Molten gallium, aluminium or indium evaporates from this vessel in ultra-high vacuum at up to 1,250 °C, tilted 40° from upright. It hangs in a ceramic ring whose seat is 37.2 mm outside and 34.2 mm in bore; measure from that seat. A temperature sensor's tip stands 99.4 mm behind it, 9 mm off the axis, and should almost touch the vessel. A 46 mm foil tube begins 0.7 mm behind the seat, and a shutter passes at least 14 mm in front. The vessel must hold at least 55 cm³ when tilted, add no impurities and lift out forward for refilling. Sixty are needed a year.

Few materials hold these melts at 1,250 °C without contaminating them. Pyrolytic boron nitride does, and it is deposited as a 0.8 mm wall on a graphite mandrel. The outside therefore narrows from 33.2 to 32.6 mm toward the floor, so that the mandrel comes free, and the floor's corner is rounded.

At its widest the body has 0.5 mm of play all round in the ring. A 46 mm lip rests on the seat and covers the end of the foil tube, which keeps vapour out of the heater. The floor ends 0.2 mm short of the sensor.

The bore averages 31.3 mm and is 99 mm deep, or 76 cm³ upright. Tilted by 40°, the surface costs half of 31.6 × tan 40°, about 13 mm of depth. That leaves roughly 66 cm³.

The model, in CadQuery:

```python
"""Crucible. 76 cm3, with a little draft for its mandrel.

z = 0 is the lip's front face, 0.8 in front of the ring's seat, and z runs back toward the floor, so the mouth points down.
"""

import cadquery as cq

SOURCE_REACH = 490
SOURCE_THROW = 250
CELL_MOUTH = SOURCE_THROW - SOURCE_REACH
CELL_CAN_D = 46
CRUCIBLE_D = 33.2
CRUCIBLE_WALL = 0.8


def turned(profile):
    """A closed profile of (diameter, z) revolved about the z axis; a third number rounds that corner."""
    points = [(d / 2, z) for d, z, *_ in profile]
    sketch = cq.Sketch().polygon(points + points[:1])
    for d, z, r in (corner for corner in profile if len(corner) == 3):
        sketch = sketch.reset().vertices(cq.selectors.NearestToPointSelector((d / 2, z, 0))).fillet(r)
    return cq.Workplane("XZ").placeSketch(sketch.reset()).revolve(360, (0, 0, 0), (0, 1, 0))


CRUCIBLE_FLOOR = -140

deep, wall, foot = CRUCIBLE_FLOOR - CELL_MOUTH, CRUCIBLE_WALL, CRUCIBLE_D - 0.6

result = turned([(0, deep), (foot, deep, 4), (CRUCIBLE_D, wall, 0.5), (CELL_CAN_D, wall), (CELL_CAN_D, 0),
                 (CRUCIBLE_D - 2 * wall, 0, 0.5 + wall), (foot - 2 * wall, deep - wall, 4 - wall), (0, deep - wall)])
```
